The end of a wearer's stump bears on the back wall of a printed nylon socket, just above the socket's floor. Put something soft there. At that spot the wall is a hollow curve of 33.6 mm radius, leaning outward by about 5° as it rises. The floor's edge runs level below it; stay above that edge, and below a lining that starts 27 mm higher. The wall may have a shallow recess and a small hole. When the wearer presses the hand on a table, the stump pushes here with up to 90 N. The surroundings are warm and sweaty, and the part must not creep or peel at its edges. One per arm, twenty a year.

A flat rubber sheet 1 mm thick takes this curve by itself, so I cut the pad from sheet and need no mould for twenty pieces.

The outline is two round lobes of 10 mm radius, 16 mm apart, which spreads it 36 mm across the stump. The waist between them is filled with a 5 mm radius. Round lobes leave no sharp upper corner that could start to peel. The lower edge is cut straight, 2.4 mm below the lobes' centres, so that the pad sits close above the level floor.

That leaves about 390 mm² of rubber: 90 N over it is 0.23 MPa if the pad takes the whole push. Its whole back is glued in a shallow recess with a waterproof, flexible glue for rubber and nylon. Both faces are roughened first, the wall's down to bare nylon, for on paint the pad would hold no better than the paint does.

No rivet helps the glue: its aluminium head, 3.5 mm wide, would stand 0.7 mm proud of the rubber in the middle of one lobe, just where the stump pushes, and could make the skin sore. So the pad has no hole, and I ask the socket's designer to leave out the rivet's 2.1 mm hole in the wall and the 3.7 mm seat for its head outside. The push presses the pad onto the wall; even if the stump dragged along it with the full 90 N, the glue would bear only 90 N / 390 mm² = 0.23 MPa in shear, and such a glue holds more.

CAD program (FreeCAD, mm):

```python
"""Stump pad. Its back touches the origin, and it curls toward +z, the stump's side. +y points up the wall; the origin lies 3 mm above the floor's edge."""

import math

import FreeCAD as App
import Part
from FreeCAD import Vector

LINING_T = 1
PAD_R = 33.9
PAD_LOBE_R, PAD_LOBE_X, PAD_WAIST_R, PAD_BELOW = 10, 8, 5, 2.4  # its lower edge


def pad_outline():
    # Open at the bottom, where it runs on past the lower edge
    reach = PAD_LOBE_R + PAD_WAIST_R
    waist_y = math.sqrt(reach**2 - PAD_LOBE_X**2)
    joint_x = PAD_LOBE_X * PAD_WAIST_R / reach
    joint_y = waist_y * PAD_LOBE_R / reach
    end_x = PAD_LOBE_X + PAD_LOBE_R * math.cos(math.radians(30))
    end_y = -PAD_LOBE_R * math.sin(math.radians(30))
    side_x = PAD_LOBE_X + PAD_LOBE_R
    right = Part.Arc(Vector(end_x, end_y, 0), Vector(side_x, 0, 0), Vector(joint_x, joint_y, 0))
    waist = Part.Arc(Vector(joint_x, joint_y, 0), Vector(0, waist_y - PAD_WAIST_R, 0), Vector(-joint_x, joint_y, 0))
    left = Part.Arc(Vector(-joint_x, joint_y, 0), Vector(-side_x, 0, 0), Vector(-end_x, end_y, 0))
    return Part.Wire([right.toShape(), waist.toShape(), left.toShape()])


def pad_section(points, z):
    # The outline on the pad's back, projected from the cylinder's axis to height z
    projected = [Vector(p.x * (PAD_R - z) / math.sqrt(PAD_R**2 - p.x**2), p.y, z) for p in points]
    curve = Part.BSplineCurve()
    curve.interpolate(Points=projected, Parameters=[float(i) for i in range(len(projected))])
    return Part.Wire([curve.toShape(), Part.makeLine(projected[-1], projected[0])])


# The pad's rim stands square to its curved back
points = pad_outline().discretize(Number=201)
rim = Part.makeLoft([pad_section(points, -1), pad_section(points, PAD_R / 2)], True, True)

# The curved lining, starting at the pad's lower edge
start = Vector(0, -PAD_BELOW, PAD_R)
length = PAD_BELOW + 2 * PAD_LOBE_R
lining = Part.makeCylinder(PAD_R, length, start, Vector(0, 1, 0)).cut(
    Part.makeCylinder(PAD_R - LINING_T, length, start, Vector(0, 1, 0))
)
pad = lining.common(rim)

result = pad
Part.show(result)
```
